A toothed wheel drives each rubber track of a slow electric chassis. It wears faster than anything round it, so it is changed on its own, from outside.

- Track: steel cores every 76.2 mm along its cords. Each core is 26 mm long in the running direction, with 8 mm corner radii. Its inner face lies 12 mm inside the cords. Openings between the cores are 34 mm wide across the track.
- The tread's outer tips stand 30 mm outside the cords.
- Hub: turns at 35.5 rpm, for a travel speed of 1.3 km/h. It has a 59.75 mm spigot and a 108 mm flange with six M12 threads on an 84 mm circle.
- Stall torque: 1,200 N m, either way.
- Grit and mud are always present.
- 100 a year.

At 1.3 km/h and 35.5 rpm the track moves 610 mm a turn, which is eight pitches. Eight teeth put the cords at 97 mm radius.

The cores rest on flat roots at 85 mm radius, 12 mm inside the cords, so pitch and cords agree. Each gap repeats the core's section with its 8 mm corners, made 2 mm wider for play. The flanks open at 35° to let the core out.

The teeth reach 112 mm radius. A slack track must climb 27 mm to jump, yet the tips stay 15 mm inside the tread. At 25 mm thick the teeth have 4.5 mm each side in the openings.

A stall puts 12.4 kN on the teeth, which is little for their size. Wear decides the material: 42CrMo4, hardened to 45 HRC. The disc is laser-cut, and its 60 mm bore is turned to centre on the spigot. Six 13 mm holes take the screws.

The model, in FreeCAD:

```python
"""Sprocket. The cores lie on the flat roots, which puts the cords on the pitch circle."""

import math
import FreeCAD as App
import Part
from FreeCAD import Vector

TRACK_PITCH = 76.2
TEETH = 8
TRACK_IN = 12
CORE_W, CORE_R = 26, 8  # cross core where the sprocket pushes it, and its corners
PITCH_R = TEETH * TRACK_PITCH / (2 * math.pi)
SPROCKET_T, SPROCKET_TIP, SPROCKET_FLARE, SPROCKET_PCD, SPROCKET_SCREWS, SPROCKET_HOLE = 25, 112, 35, 84, 6, 13
BACKLASH = 2  # each gap has the core's own section, this much wider
DRIVE_HUB_D = 60

origin, z_axis = Vector(0, 0, 0), Vector(0, 0, 1)

root, flare = PITCH_R - TRACK_IN, math.radians(SPROCKET_FLARE)
corner = (CORE_W + BACKLASH) / 2 - CORE_R + CORE_R * math.tan(math.pi / 4 - flare / 2)
depth = SPROCKET_TIP - root + 1
points = [
    Vector(root, corner, 0),
    Vector(root, -corner, 0),
    Vector(root + depth, -corner - depth * math.tan(flare), 0),
    Vector(root + depth, corner + depth * math.tan(flare), 0),
]
gap = Part.Face(Part.makePolygon(points + points[:1])).extrude(Vector(0, 0, SPROCKET_T))
root_edges = [
    e for e in gap.Edges
    if abs(e.CenterOfMass.x - root) < 0.01 and abs(e.CenterOfMass.z - SPROCKET_T / 2) < 0.01
]
gap = gap.makeFillet(CORE_R, root_edges)

sprocket = Part.makeCylinder(SPROCKET_TIP, SPROCKET_T)
sprocket = sprocket.cut([gap.rotated(origin, z_axis, i * 360 / TEETH) for i in range(TEETH)])
tip_edges = [
    e for e in sprocket.Edges
    if abs(math.hypot(e.CenterOfMass.x, e.CenterOfMass.y) - SPROCKET_TIP) < 0.01
    and abs(e.CenterOfMass.z - SPROCKET_T / 2) < 0.01
]
sprocket = sprocket.makeFillet(12, tip_edges)

holes = [Part.makeCylinder(DRIVE_HUB_D / 2, SPROCKET_T)]
for i in range(SPROCKET_SCREWS):
    a = math.radians(30 + i * 360 / SPROCKET_SCREWS)
    center = Vector(SPROCKET_PCD / 2 * math.cos(a), SPROCKET_PCD / 2 * math.sin(a), 0)
    holes.append(Part.makeCylinder(SPROCKET_HOLE / 2, SPROCKET_T, center))
sprocket = sprocket.cut(holes)

result = sprocket
Part.show(result)
```
